On the brake side, a truck's drive wheel unit hangs from the steering gear above it, and this part spans the gap. Heights are from the wheel's axle.

Below, at 66 mm, is a flat on the motor's end plate, 68 mm wide and 19 mm thick. It has two M8 threads 52 mm apart and two 4 mm dowels 24 mm apart that stand up 8 mm. Above, at 140 mm, is the flat underside of the steering gear, through which two long M8 screws come down to those threads.

The part carries up to 3.1 kN of wheel load. The leads of brake and encoder must cross from its outer side to the steering axis, about 108 mm up. To change a tyre, a fitter takes this part off and must find the same position again. 300 a year.

Everything it touches is flat and parallel, so it can be a plain block, 74 high, 68 wide and 19 thick, milled from aluminium. The two long screws pass right through it in 9 mm holes and clamp it between steering gear and end plate. It needs no threads of its own, and lifts off its dowels once the steering gear is off.

The clearance holes don't locate anything. Two blind holes of 4.02 in the lower face, 10 deep, drop over the dowels with a slip fit and bring the block back to its place after a tyre change.

A round window of 34, centred 108 above the axle, lets the leads through. It lies between the screw holes with 4.5 of metal on each side. The section there is still 16 × 19 = 304 mm², so the 3.1 kN alone makes 10 MPa.

CAD program (build123d, mm):

```python
"""Hanger. Stands on two dowels; two long screws clamp it between steering gear and end plate. x points up from the wheel's axle, and z runs along the axle."""

from build123d import *

WHEEL_D = 210
HOUSING_D = 122
END_PLATE_Z = 59
END_PLATE_T = 19
END_PLATE_R, HANGER_HALF, HANGER_BOLT_Y, HANGER_DOWEL_Y, CABLE_WINDOW, CABLE_WINDOW_D = HOUSING_D / 2 + 5, 34, 26, 12, (108, 0), 34
DOWEL_FREE = 4.02
STEER_Z = 245
CLEAR = {3: 3.4, 4: 4.5, 5: 5.5, 6: 6.6, 8: 9}  # ISO 273 clearance holes


def mirrored(*points):
    return [*points, *[(-p[0], *p[1:]) for p in reversed(points)]]


def outline(points, plane=Plane.XY):
    """A polygon; a third number rounds that corner."""
    with BuildSketch(plane) as sketch:
        with BuildLine():
            Polyline([p[:2] for p in points], close=True)
        make_face()
        for u, v, r in (p for p in points if len(p) == 3):
            fillet(sketch.vertices().sort_by_distance((u, v, 0))[0], r)
    return sketch.sketch


def half_section(*points):
    """Half of a round piece as (radius, z); a third number chamfers that corner."""
    corners = []
    for before, here, after in zip(points[-1:] + points[:-1], points, points[1:] + points[:1]):
        at = Vector(here[:2])
        corners += [at + (Vector(p[:2]) - at).normalized() * here[2] for p in (before, after)] if len(here) == 3 else [at]
    return outline([(p.X, p.Y) for p in corners], Plane.XZ)


def drilled_hole(d, depth):
    with BuildPart() as part:
        revolve(half_section((0, -depth - 0.3 * d), (d / 2, -depth), (d / 2, 0), (0, 0)), Axis.Z)
    return part.part


def circles(plane, d, places):
    with BuildSketch(plane) as sketch:
        with Locations(*places):
            Circle(d / 2)
    return sketch.sketch


HANGER_H = STEER_Z - WHEEL_D / 2
HANGER_SEAT = Plane((END_PLATE_R, 0, END_PLATE_Z + END_PLATE_T / 2), x_dir=(0, 1, 0), z_dir=(1, 0, 0))

with BuildPart() as part:
    with BuildSketch(HANGER_SEAT):
        Rectangle(2 * HANGER_HALF, END_PLATE_T)
        with Locations(mirrored((HANGER_BOLT_Y, 0))):
            Circle(CLEAR[8] / 2, mode=Mode.SUBTRACT)
    extrude(amount=HANGER_H - END_PLATE_R)
    extrude(circles(Plane.XY.offset(END_PLATE_Z), CABLE_WINDOW_D, [CABLE_WINDOW]), END_PLATE_T, mode=Mode.SUBTRACT)
    with Locations(-HANGER_SEAT), Locations(mirrored((HANGER_DOWEL_Y, 0))):
        add(drilled_hole(DOWEL_FREE, 10), mode=Mode.SUBTRACT)

result = part.part
```
